This closes the drone's electronics bay against rain, hosing and liquid spilt at the fillers just behind it. It comes off for service. 300 a year.

Datum: the deck's underside, the rear face of the bulkhead at the deck's back, and the aircraft's middle.
- Deck edge, sideways/forward: 45/184, 73/166.5, 166/121, 186/98.5 mm, then straight back.
- Bulkhead edge, sideways/up: 182.5/139.5, 163.5/162.5, 83.5/165.5, 59.5/184.5 mm.
- A sponge seal runs round both edges. It wants a gap of about 3.6 mm and pushes outward with about 0.1 N/mm.
- Brackets with M4 threads stand inside each flank, 22 mm up, 27 and 77 mm forward.
- The arm hinges begin 3 mm behind the datum and reach 127 mm up. The tank begins 66 mm behind.

The cover should bridge the gap to the tank. Sun, chemicals and rotor wash all day.

The seal is squeezed by little more than a millimetre, so the inner face has to be true. That speaks for injection moulding; a sheet vacuum-formed over a male mould would hold that face too, but its flanks would come out thin, just where the seal pushes. ASA stands sun and keeps its colour.

The shell is 2.5 mm thick and open below. It is 384 mm wide, and its inner face follows the deck's edge about 3.5 mm outside it. Over the bulkhead's top edge the roof stands 3.4 to 3.7 mm off, close to the 3.6 mm that the seal wants; a roof only 1 mm higher would take most of its squeeze, and water could get in. The roof falls toward the nose, so spilt liquid runs off forward. Its flanks lean 1.5° to leave the mould.

Beside the hinges the flanks end 1 to 2 mm behind the datum, just clear of them. Above 129 mm the cover runs on backward and stops about 4 mm short of the tank, which bridges the gap and clears the hinges by 2 mm.

Four 4.6 mm holes, two in each flank, meet the brackets, so four screws free it. Between them the seal can bow the walls; its squeeze there should be measured. A shallow panel and four wedges mark the top.

CAD program (FreeCAD, mm):

```python
"""Nose cover. The origin is the aircraft's middle, on the ground; the nose points to -y and z is up. The brief's datum lies at y = -311, z = 459."""

import math
import FreeCAD as App
import Part
from FreeCAD import Vector

FRONT_Z = 547
CROSS_Y = 280
CROSS_W = 56
FORK_HALF = 39
COVER_WALL, NOSE_BOTTOM, NOSE_REAR, NOSE_DRAFT = 2.5, 455, -249, 1.5
NOSE_ROWS = [(-230, 68, 669, 91, 653), (-305, 62, 652, 86, 633), (-380, 56, 622, 81, 601), (-450, 51, 580, 76, 558), (-520, 45, 527, 70, 503)]  # the roof's height sets the seal's squeeze over the bulkhead
NOSE_PLAN = [(47, -501), (76, -483), (170, -437), (192, -412)]
NOSE_SHOULDER, NOSE_CHAMFER = 166, 28
HATCH = ((31, -296), (40, NOSE_REAR), 2)
SCOOPS = [(-385, -470, 136), (-300, -230, 134)]  # wedges in the shoulders: y of the point, y of the wide end, x
DECK_Z = 459
TRAY_T = 2
DECK_TABS = (-338, -388)
TAB_UP = 20
Z = Vector(0, 0, 1)


def sin(degrees):
    return math.sin(math.radians(degrees))


def cos(degrees):
    return math.cos(math.radians(degrees))


def tan(degrees):
    return math.tan(math.radians(degrees))


def mirrored(half):
    """An outline from its corners on the +u side."""
    return half + [(-c[0], *c[1:]) for c in half[::-1] if c[0]]


def prism(points, way):
    return Part.Face(Part.makePolygon(points + points[:1])).extrude(way)


def drafted(corners, inset, z, height, draft):
    """A solid on the counterclockwise corners (x, y, radius), drawn in by inset, that narrows upwards by draft."""
    shift = height * tan(draft)
    points = [Vector(x, y, z) for x, y, _ in corners]
    faces, sides = [], []
    for k, corner in enumerate(points):
        before = (corner - points[k - 1]).normalize()
        after = (points[(k + 1) % len(points)] - corner).normalize()
        out, next_out = before.cross(Z), after.cross(Z)
        mitre = (out + next_out) * (1 / (1 + out.dot(next_out)))
        point = corner - mitre * inset
        radius = max(corners[k][2] - inset, 0)
        hollow = out.cross(next_out).z < 0
        if radius or hollow:
            # the draft turns a round or hollow corner into a cone
            centre = point - mitre * radius
            start, end = [(centre + way * radius, centre + way * (radius - shift) + Z * height) for way in (out, next_out)]
            slant = Part.LineSegment(*(end if hollow else start)).toShape()
            faces.append(slant.revolve(centre, Z, math.degrees(out.getAngle(next_out))))
        else:
            start = end = (point, point - mitre * shift + Z * height)
        sides.append((start, end))
    for k, (start, _) in enumerate(sides):
        last = sides[k - 1][1]
        faces.append(Part.Face(Part.makePolygon([last[0], start[0], start[1], last[1], last[0]])))
    caps = []
    for level in (z, z + height):
        rim = [e for f in faces for e in f.Edges if not e.Degenerated and all(abs(v.Z - level) < 1e-5 for v in e.Vertexes)]
        caps.append(Part.Face(Part.Wire(Part.sortEdges(rim)[0])))
    solid = Part.Solid(Part.Shell(faces + caps))
    if solid.Volume < 0:
        solid.reverse()
    return solid


def nose_top(drop):
    """All that lies under the nose's top surface, lowered by drop."""
    sections = []
    for k, (y, ridge, ridge_z, step, shoulder_z) in enumerate(NOSE_ROWS):
        before, after = NOSE_ROWS[max(k - 1, 0)], NOSE_ROWS[min(k + 1, len(NOSE_ROWS) - 1)]
        dz = drop * math.hypot(1, (after[2] - before[2]) / (after[0] - before[0]))
        half = [(ridge - drop / 3, ridge_z - dz), (step - drop / 3, shoulder_z - dz), (NOSE_SHOULDER - drop / 2.4, shoulder_z - 3 - dz), (NOSE_SHOULDER + 2 * 23 - drop / 2.4, shoulder_z - 3 - 2 * NOSE_CHAMFER - dz), (215, 400)]
        points = [Vector(x, y, z) for x, z in mirrored(half)]
        sections.append(Part.makePolygon(points + points[:1]))
    return Part.makeLoft(sections, True, False, False, 8)


def nose_body(inset=0, rear=NOSE_REAR + 10):
    (hatch_x, hatch_y), (hatch_rear_x, _), hatch_depth = HATCH
    half = [(x, y, 14 if x > 100 else 0) for x, y in NOSE_PLAN] + [(NOSE_PLAN[-1][0], rear + 20, 0)]
    body = drafted(mirrored(half), inset, NOSE_BOTTOM, 230, NOSE_DRAFT)
    body = body.common(nose_top(inset))
    body = body.cut(Part.makeBox(500, -rear, 300, Vector(-250, rear, 400)))
    front_y = hatch_y - inset
    hatch = prism([Vector(x, y, 620) for x, y in mirrored([(hatch_x + inset, front_y), (hatch_rear_x + 3 + inset, rear + 5)])], Z * 80)
    corners = [e for e in hatch.Edges if abs(e.CenterOfMass.y - front_y) < 0.01 and abs(e.CenterOfMass.z - 660) < 0.01]
    hatch = hatch.makeFillet(5 + inset, corners)
    body = body.cut(hatch.cut(nose_top(inset + hatch_depth)))
    if not inset:
        for point_y, wide_y, x in SCOOPS:
            for side in (-1, 1):
                wedge = prism([Vector(side * x, point_y, 500), Vector(side * (x + 8), wide_y, 500), Vector(side * (x - 8), wide_y, 500)], Z * 200)
                body = body.cut(wedge.cut(nose_top(1)))
    return body


def nose_side(z):
    """The x of the cover's inner side face at that height."""
    return NOSE_PLAN[-1][0] - COVER_WALL - (z - NOSE_BOTTOM) * tan(NOSE_DRAFT)


COVER_NOTCH = CROSS_Y + CROSS_W / 2 + 1  # the cover's flanks end so far from y = 0, just clear of the arm hinges
NOSE_NOTCH = (-COVER_NOTCH, FRONT_Z + FORK_HALF + 2)  # the front hinges pass behind and below this (y, z)
NOSE_HOLES = [(Vector(side * nose_side(z), y, z) + way * COVER_WALL, way) for z in [DECK_Z + TRAY_T + TAB_UP] for side in (-1, 1) for way in [Vector(side * cos(NOSE_DRAFT), 0, sin(NOSE_DRAFT))] for y in DECK_TABS]


def nose_cuts():
    """The open back and the notches over the hinges."""
    profile = [(NOSE_NOTCH[0] - 1.8, 400), (0, 400), (0, 700), (NOSE_REAR - 2, 700), (NOSE_REAR, NOSE_NOTCH[1]), NOSE_NOTCH]
    cuts = prism([Vector(-250, y, z) for y, z in profile], Vector(500, 0, 0))
    corner = [e for e in cuts.Edges if (e.CenterOfMass - Vector(0, *NOSE_NOTCH)).Length < 0.01]
    return cuts.makeFillet(3, corner)


def nose_moulding():
    return nose_body().cut(nose_body(COVER_WALL)).cut(nose_cuts())


def cover_holes(screws):
    return [(point + way, -way, 4.6, 5) for point, way in screws]


moulding = nose_moulding()
holes = cover_holes(NOSE_HOLES)

piece = moulding
for at, way, d, depth in holes:
    piece = piece.cut(Part.makeCylinder(d / 2, depth, at, way))

result = piece
Part.show(result)
```
